Operators like to strap a small lamp or sign to the top of a robot's column. Design the bracket that gives them a level place for it.

Datum: midway between two tapped M6 holes, 30 mm apart front to back, on a level pad 52 × 22 mm.
- Behind the pad the column's top edge falls away. It passes 35 mm back and 12 mm down, then drops at about 37°.
- Level tab: at least 40 × 45 mm, ending no more than 160 mm behind the datum, and lower than the pad so that the lamp stays out of harm's way.
- Load: 1 kg, shaken at 3 g.
- Stay at least 8 mm off the casting's edge.
- On the right, the robot's link arm swings past 32 mm from the datum.
- 300 a year, indoors, painted surroundings.

A strip of 3 mm S235, 52 mm wide, does this with two bends. It is laser-cut, folded and painted, so it needs no tooling.

The foot lies on the pad under two M6 screws. The middle slopes down at 37°, parallel to the casting's edge and about 10 mm clear of it. The rear tab is level again, 46 mm below the pad, and ends 145 mm behind the datum. It is left without holes because the lamp is strapped on.

The strip reaches 26 mm to the right of the datum, so the link arm passes it with 6 mm to spare. A lamp or sign must not stick out past that edge.

The strip is most heavily bent at the pad's rear edge, about 96 mm from the lamp: 30 N × 96 mm over a section modulus of 52 × 3² / 6 = 78 mm³ gives 37 MPa. That is low for mild steel, so no rib or flange is needed.

The model, in CadQuery:

```python
"""Top bracket, in the column's frame: the brief's datum is at (220, -14, 984), x points forward and z up."""

import math
import cadquery as cq

CLEARANCE = {6: 6.6}
TOP_BOLTS = (220, -14, 984)
TOP_BRACKET = [(75, 938), (122, 938), (183, 984), (246, 984)]
thickness = 3
width = 52

# Sheet that lies left of a line of corners, bent to an inside radius of one thickness
(start, lower, upper, end) = TOP_BRACKET
turn = math.atan2(upper[1] - lower[1], upper[0] - lower[0])
shift = thickness * math.tan(turn / 2)
left = [
    (start[0], start[1] + thickness),
    (lower[0] - shift, lower[1] + thickness),
    (upper[0] - shift, upper[1] + thickness),
    (end[0], end[1] + thickness),
]


def bend(corner):
    return cq.selectors.NearestToPointSelector((corner[0], TOP_BOLTS[1], corner[1]))


part = (
    cq.Workplane("XZ", origin=(0, TOP_BOLTS[1], 0))
    .polyline(TOP_BRACKET + left[::-1])
    .close()
    .extrude(width / 2, both=True)
)
for corner, radius in [
    (lower, 2 * thickness),
    (left[1], thickness),
    (upper, thickness),
    (left[2], 2 * thickness),
]:
    part = part.edges("|Y").edges(bend(corner)).fillet(radius)

result = (
    part.copyWorkplane(cq.Workplane("XY", origin=(TOP_BOLTS[0], TOP_BOLTS[1], TOP_BOLTS[2] + thickness)))
    .rarray(30, 1, 2, 1)
    .hole(CLEARANCE[6])
)
```
